A panelboard's front cover has two tall breaker openings. This part forms the outer border of one, joining the upper and lower cover sections, to which it is spot welded. The same part, turned round, serves the other side.

Measure x outward from the opening's outer edge, and depth back from the front of the cover sections. The sections end in shelves 348 mm apart that run back 44 mm. Beside the breakers the border's face must lie at depth 22. Further out than x 35, the sections have lips that reach back to depth 32.7, and the border must close behind them without a gap to poke through. Their outer rim ends at x 79.5, with its front edge at depth 13, and should run on in line.

A hand may lean on the cover with 200 N. 4,000 a year.

The border has to pass from a face at depth 22 to a floor behind the lips, then rise to the rim. A stepped section in 1.5 mm DC01 does this, and its folds also stiffen it over the 348 mm span.

The face is 33 mm wide, with a 17 mm flange turned back along the opening. The floor drops 11 mm to depth 33, which is 0.3 behind the lips. It runs 19 mm past each shelf, so the joint is closed by an overlap. The rim rises 20 mm from the floor to depth 13 and ends at x 79.5.

A tab 24 mm wide and 20 deep at each end lies flat on a shelf for the spot welds. Reliefs beside the tabs keep the bends from tearing.

The blank is cut by laser and bent from the rim inward, with the end tabs last. The section is the same from both ends, so one part fits both sides. It is powder coated after welding.

The model, in FreeCAD:

```python
"""Side rail. Its floor laps behind the end covers, and a tab at each end is spot welded to their shelves.

x runs outward from the opening's outer edge, y along the rail from its middle, and z forward from its face, which lies at depth 22.
"""

import math

import FreeCAD as App
import Part
from FreeCAD import Vector

SIDES = (-1, 1)
SHEET = 1.5  # every bend has an inside radius of one thickness
SEAM = 0.3
FACE_Y = 15
STEP = 23
RIM = 10
RIM_W = 527
WINDOW_FROM, WINDOW_TO = 378, 726
RAIL_Y, RAIL_INNER, RAIL_STEP_X, RAIL_FLOOR, RAIL_FLANGE, RAIL_TAB, RAIL_LAP = 37, 184, 217, 11, 17, 20, 19


def across(x):
    """The placement of a section (y, z) that is extruded along x."""
    return App.Placement(Vector(x, 0, 0), App.Rotation(Vector(0, 1, 0), Vector(0, 0, 1), Vector(1, 0, 0)))


def along(y):
    """The placement of a section (x, z) that is extruded along y."""
    return App.Placement(Vector(0, y, 0), App.Rotation(Vector(1, 0, 0), Vector(0, 0, 1), Vector(0, -1, 0)))


def folded(place, points, thick, radius=None):
    """Section of bent sheet: one face runs through the points, and the metal lies to their left."""
    radius = radius or thick
    face = [Vector(x, y, 0) for x, y in points]
    ways = [(b - a).normalize() for a, b in zip(face, face[1:])]
    lefts = [Vector(-w.y, w.x, 0) for w in ways]
    other = [p + (a + b) * (thick / (1 + a.dot(b))) for p, a, b in zip(face, lefts[:1] + lefts, lefts + lefts[-1:])]
    bends = [radius + thick if way.dot(left) > 0 else radius for way, left in zip(ways[1:], lefts)]
    other_bends = [2 * radius + thick - r for r in bends]

    outline = face + other[::-1]
    radii = [0, *bends, 0, 0, *other_bends[::-1], 0]
    edges = []
    last = outline[-1]
    for k, (corner, r) in enumerate(zip(outline, radii)):
        if r == 0:
            edges.append(Part.LineSegment(last, corner).toShape())
            last = corner
            continue
        a = (outline[k - 1] - corner).normalize()
        b = (outline[k + 1] - corner).normalize()
        angle = a.getAngle(b) / 2
        start = corner + a * (r / math.tan(angle))
        middle = corner + (a + b).normalize() * (r / math.sin(angle) - r)
        end = corner + b * (r / math.tan(angle))
        edges.append(Part.LineSegment(last, start).toShape())
        edges.append(Part.Arc(start, middle, end).toShape())
        last = end
    return Part.Face(Part.Wire(edges)).transformed(place.toMatrix())


half, step, rim = (WINDOW_TO - WINDOW_FROM) / 2, RAIL_STEP_X - RAIL_INNER, RIM_W / 2 - SHEET - RAIL_INNER
edge = RAIL_Y - FACE_Y - STEP + RIM

section = [(rim, edge), (rim, -RAIL_FLOOR), (step, -RAIL_FLOOR), (step, 0), (0, 0), (0, -RAIL_FLANGE)]
reach = half - SEAM
rail = folded(along(-reach), section, SHEET).extrude(Vector(0, 2 * reach, 0))

reach = half + 2 * SHEET - SEAM  # its rim meets theirs
lip = folded(along(-reach), [*section[:2], (rim - RIM, -RAIL_FLOOR)], SHEET).extrude(Vector(0, 2 * reach, 0))

floor = Part.makeBox(
    rim - step - 4 * SHEET, 2 * (half + RAIL_LAP), SHEET,
    Vector(step + 2 * SHEET, -half - RAIL_LAP, -RAIL_FLOOR - SHEET),
)
rail = rail.fuse([lip, floor]).removeSplitter()

reliefs = [  # bend reliefs
    Part.makeBox(step - 4 * SHEET, 5 * SHEET, 2 * SHEET, Vector(2 * SHEET, s * half - 2.5 * SHEET, -SHEET))
    for s in SIDES
]
rail = rail.cut(reliefs)

tabs = [(half, -RAIL_TAB), (half, 0), (-half, 0), (-half, -RAIL_TAB)]
tabs = folded(across(3 * SHEET), tabs, SHEET).extrude(Vector(step - 6 * SHEET, 0, 0))
rail = rail.fuse(tabs).removeSplitter()

result = rail
Part.show(result)
```
